Rear shell of a robot's chest, 30 a year, white outside. Heights are from its lower edge, depths from the seam with the front shell, x from the centre plane.

- Half width at the seam: 131.5 up to 95 high, 165.5 at 189, about 156 at the roof, 367 high. Bends rounded to 110 and 130.
- Four M4 spacers end at depth 147: x ±32, 44 and 139 high.
- Emergency stop for a 22 mm hole, 139 high; staff strike it. Push button for a 16 mm hole, 79 high. Both on the centre plane.
- Shoulder caps, screwed from inside on each side: depth 13 at 272 and 328 high, depth 31 at 300.
- The head's drive rises through the roof: a pulley 61 across at depth 25, a pinion 23 across at x 85, depth 107, and their belt. A separate cover hides it; its 9 mm bosses pass at x ±45, depth 113.

This is a large, rounded, open shell in small numbers, so I form it from ABS sheet over a tool; the wall ends up at 2.7. Sides and roof fall in by 3 degrees toward the back to let it off the tool. The rear corners get a radius of 60, because sheet thins badly in a tight corner.

The back face lies at depth 149.7, with its inside on the spacers. The stop button sits midway between the upper two, at their height, so a blow on it goes into the spacers and not into a free stretch of plastic. Its hole is 22.5, the push button's 16.25.

The roof is notched from the seam backward, round pulley, belt and pinion, so the shell can slide on from behind with the drive in place. The cover hides that edge. Its two bosses pass through 12 mm holes with 1.5 to spare, since formed roofs vary. All holes are drilled in a jig after trimming.

The part in FreeCAD (millimetres):

```python
"""Chest back. z is the height above the floor, with the shell's lower edge at 646; the seam lies at y = -25, and depth runs toward +y."""

import FreeCAD as App
import Part
from FreeCAD import Vector
from math import cos, radians, tan

DRAFT = 3
RESET_HOLE = 16.25
CHEST_FOOT, CHEST_TOP, CHEST_SPLIT, CHEST_EDGE = 646, 1013, -25, 9
SPACER_L = 65
SPACER_X = 32
SPACER_Z = 690
CHEST_REAR_R = 60
BACK_WALL = 2.7
CHEST_ROWS = ((131.5, 623, 46), (131.5, 741, 110), (165.5, 835, 130), (153, 1060, 0))  # half width, height and corner radius at the seam
CAP_Z = 946
STOP_Z, STOP_HOLE = 785, 22.5  # between two spacers, which take a blow on it
RELEASE_Z = 725  # the brake release, under the hand that wheels the robot
COVER_BOSS_HOLE = 12
ROOF_NOTCH = ((-60, -40), (-60, 44), (-22, 76), (60, 76), (70, 100), (98, 100), (113, 82), (113, -40))  # under the top cover
CAGE_BACK = 57
CHEST_REAR = CAGE_BACK + SPACER_L + BACK_WALL
NECK_PLATE_Z, NECK_PLATE_T = 998, 3
CLEAR = {2: 2.4, 3: 3.4, 4: 4.5, 5: 5.5, 6: 6.6, 8: 9}  # clearance holes
X, Y, Z = Vector(1, 0, 0), Vector(0, 1, 0), Vector(0, 0, 1)


def at(x, y, z, way=Z, across=X):
    """A place whose z axis points that way."""
    return App.Placement(Vector(x, y, z), App.Rotation(across, way.cross(across), way, "ZXY"))


def slope(angle):
    return tan(radians(angle))


CHEST_ROOF = at(0, CHEST_SPLIT, CHEST_TOP, Vector(0, slope(DRAFT), 1))
NECK_PLATE_TOP = NECK_PLATE_Z + NECK_PLATE_T
SHOULDER_LEAN = (CHEST_ROWS[2][0] - CHEST_ROWS[3][0]) / (CHEST_ROWS[3][1] - CHEST_ROWS[2][1])
CAPS = [at(side * (CHEST_ROWS[2][0] - (CAP_Z - CHEST_ROWS[2][1]) * SHOULDER_LEAN), CHEST_SPLIT, CAP_Z, Vector(side, 0, SHOULDER_LEAN), Y) for side in (-1, 1)]
CAP_BOSSES = [App.Placement(Vector(0, 0, 0), App.Rotation(Y, DRAFT)) * at(x, y, 0) for x, y in ((13, -28), (13, 28), (31, 0))]
STOP, RELEASE = (at(0, CHEST_REAR, z, Y) for z in (STOP_Z, RELEASE_Z))
CAP_SCREWS = [cap * boss for cap in CAPS for boss in CAP_BOSSES]
CHEST_SCREWS = [at(i * SPACER_X, CHEST_REAR, z, Y) for z in (SPACER_Z, STOP_Z) for i in (-1, 1)]
COVER_SCREWS = [at(i * x, y, NECK_PLATE_TOP + 4) for x, y in ((80, -38), (45, 88)) for i in (-1, 1)]


def drill(shape, places, d, top, bottom):
    """Cuts a hole of diameter d along each place's z axis."""
    for place in places:
        rod = Part.makeCylinder(d / 2, top - bottom, Vector(0, 0, bottom))
        shape = shape.cut(rod.transformed(place.toMatrix()))
    return shape


def behind(shape, place, depth=0):
    """Keeps what lies that deep behind the place's xy plane."""
    box = Part.makeBox(1000, 1000, 500, Vector(-500, -500, -depth))
    return shape.cut(box.transformed(place.toMatrix()))


def mirrored(half):
    return [*half, *[(-x, z, radius) for x, z, radius in half[::-1]]]


def rounded(corners, radii):
    """A closed wire through the corners, each with its own radius."""
    bends = []
    for i, (corner, radius) in enumerate(zip(corners, radii)):
        u = (corner - corners[i - 1]).normalize()
        v = (corners[(i + 1) % len(corners)] - corner).normalize()
        half = u.getAngle(v) / 2
        start = corner - u * (radius * tan(half))
        middle = corner + (v - u).normalize() * (radius / cos(half) - radius)
        end = corner + v * (radius * tan(half))
        bends.append((start, middle, end, radius))
    edges = []
    for i, (start, middle, end, radius) in enumerate(bends):
        if radius:
            edges.append(Part.Arc(start, middle, end).toShape())
        edges.append(Part.LineSegment(end, bends[(i + 1) % len(bends)][0]).toShape())
    return Part.Wire(edges)


def chest_outline(rows, inset, y):
    points = mirrored(rows)
    places = [Vector(x, y, z) for x, z, _ in points]
    corners, radii = [], []
    for i, place in enumerate(places):
        following = places[(i + 1) % len(places)]
        # inward normals of the two sides that meet here
        n1 = (place - places[i - 1]).normalize().cross(Y)
        n2 = (following - place).normalize().cross(Y)
        corners.append(place + (n1 + n2) * (inset / (1 + n1.dot(n2))))
        radius = points[i][2]
        if radius:
            convex = n1.dot(following - place) > 0
            radius += -inset if convex else inset
        radii.append(radius)
    return rounded(corners, radii)


def chest_back_body(inset=0, past=0):
    rows = ((CHEST_ROWS[0][0], CHEST_FOOT - 60, 0), *CHEST_ROWS[1:])
    depths = (-past, CHEST_REAR - inset - CHEST_SPLIT)
    body = Part.makeLoft([chest_outline(rows, inset + d * slope(DRAFT), CHEST_SPLIT + d) for d in depths], True, True)
    rear = max(body.Faces, key=lambda f: f.CenterOfMass.y)
    body = body.makeFillet(CHEST_REAR_R - inset, sorted(rear.Edges, key=lambda e: e.CenterOfMass.z)[1:-1])
    body = behind(body, CHEST_ROOF, inset)
    body = behind(body, at(0, 0, CHEST_FOOT - past, Vector(0, 0, -1)))
    roof = max(body.Faces, key=lambda f: f.CenterOfMass.z)
    return body.makeFillet(CHEST_EDGE - inset, sorted(roof.Edges, key=lambda e: e.CenterOfMass.y)[1:])


shell = chest_back_body()
shell = shell.cut(chest_back_body(BACK_WALL, 1))
notch = rounded([Vector(x, y, CHEST_TOP - 12) for x, y in ROOF_NOTCH], [8] * len(ROOF_NOTCH))
shell = shell.cut(Part.Face(notch).extrude(Vector(0, 0, 14)))
shell = drill(shell, COVER_SCREWS[2:], COVER_BOSS_HOLE, 8, -4)
shell = drill(shell, [STOP], STOP_HOLE, 1, -BACK_WALL - 1)
shell = drill(shell, [RELEASE], RESET_HOLE, 1, -BACK_WALL - 1)
shell = drill(shell, CHEST_SCREWS, CLEAR[4], 1, -BACK_WALL - 1)
shell = drill(shell, CAP_SCREWS, 4, 1, -BACK_WALL - 1)

result = shell.removeSplitter()
Part.show(result)
```
